- A 32 mm PFA rod passes through the wall between two liquid chambers of a bellows pump. This part guides the rod and seals round it.
- Datum: the middle of the 42 mm wall, along the rod. The wall has an M38x1.5 thread from −21 to −4 mm, a 39 mm bore from there to 12 mm, and a 46.3 mm recess from 12 to 21 mm.
- At each end of the stroke a piston comes level with the wall's face, at −21 or 21 mm.
- The rod moves 16 mm, up to 200 strokes a minute, day and night.
- Pressure comes from either side in turn, up to 5 bar. A slight leak only passes from chamber to chamber.
- It is wetted by HF, HCl, H2SO4, NH4OH, H2O2 and pure water at 5 to 100 °C, without oil. Metal and rubber are excluded.
- A workshop must be able to renew it. 300 a year.

With no rubber and no oil allowed, the bush has to be its own seal. PTFE slides dry and stands all the liquids; it is turned.

Between the ends, 30 mm of bore at 32.1 mm guides the rod, with 0.1 mm of play before the bush is pressed in. At each end a lip about 1 mm thick and 5 mm long is bored to 31.92 mm over its last 2 mm, so it grips the rod by 0.08 mm. Its chamber's pressure acts on the outside and closes it further. Pressure changes sides at every stroke, so there are two lips.

Outside, a 39.08 mm land is pressed into the 39 mm bore and seals there. This closes the bush round the rod by up to 0.08 mm, so under the land as little as 0.02 mm of play is left. That is too little in the cold: PTFE changes its crystal form at 19 °C, and from 25 to 5 °C the bush shrinks by some 0.2% more than the PFA rod, 0.002 x 32 = 0.06 mm. As drawn, the rod can bind at 5 °C. The 32.1 mm bore must become 32.2 mm (ROD_PLAY = 0.2), which leaves at least 0.2 − 0.08 − 0.06 = 0.06 mm; the lips stay as they are. At 5 bar the ring between rod and land is pushed with 390 mm² x 0.5 MPa = 195 N. The thread holds that one way and the 46 mm flange the other.

The bush is 40 mm long, so each lip stays 1 mm clear of the arriving piston. Four 4 mm notches in the flange take a tool, to screw it out again.

CAD program (CadQuery, mm):

```python
"""Rod seal."""

from math import copysign
import cadquery as cq

M38 = (38, 1.5)  # d, pitch
EDGE = 0.5
SQUEEZE = 0.04  # a side: of the lips on the rod, and of the land in its bore
NECK_W = 4.5
ROD_D = 32
ROD_PLAY = 0.1
BUSH_D, BUSH_X, BUSH_THREAD_X = 39, 15, -3
BUSH_FLANGE_D, BUSH_SEAT_X, NOTCHES, NOTCH_D = 46, 12, 4, 4
LIP_T, LIP_X = 1, 20


def relief(thread):
    """Width and depth of the groove in which an outside thread ends."""
    _, pitch = thread
    return min(round(2 * pitch), NECK_W), round(0.8 * pitch, 1)


def stud(thread, tip, shoulder=0):
    """Outline (radius, z) of an outside thread, from its chamfered tip to its relief."""
    d, _ = thread
    (width, depth), r, way = relief(thread), d / 2, 1 if shoulder > tip else -1
    neck = shoulder - way * width
    return [(r - depth, tip), (r, tip + way * depth), (r, neck), (r - depth, neck), (r - depth, shoulder)]


def drum(d, z0, z1, edge=EDGE):
    """Outline of a cylinder whose edge at z1 is broken."""
    return [(d / 2, z0), (d / 2, z1 - copysign(edge, z1 - z0)), (d / 2 - edge, z1)]


def mirrored(half):
    return [(r, -z) for r, z in half[::-1]] + half


LIP_R = ROD_D / 2 + LIP_T
ROD_SEAL = [(LIP_R, -LIP_X), (LIP_R, -BUSH_X), *stud(M38, -BUSH_X, BUSH_THREAD_X),
            *drum(BUSH_D + 2 * SQUEEZE, BUSH_SEAT_X, BUSH_THREAD_X, EDGE / 2)[::-1], *drum(BUSH_FLANGE_D, BUSH_SEAT_X, BUSH_X), (LIP_R, BUSH_X), (LIP_R, LIP_X)]
ROD_SEAL_BORE = mirrored([((ROD_D + ROD_PLAY) / 2, BUSH_X), (ROD_D / 2 - SQUEEZE, LIP_X - 2 * LIP_T), (ROD_D / 2 - SQUEEZE, LIP_X)])

notches = (
    cq.Workplane("XY", origin=(0, 0, BUSH_SEAT_X))
    .polarArray(BUSH_FLANGE_D / 2, 0, 360, NOTCHES)
    .circle(NOTCH_D / 2)
    .extrude(BUSH_X - BUSH_SEAT_X)
)

result = (
    cq.Workplane("XZ")
    .polyline(ROD_SEAL + ROD_SEAL_BORE[::-1])
    .close()
    .revolve(360, (0, 0, 0), (0, 1, 0))
    .cut(notches)
)
```
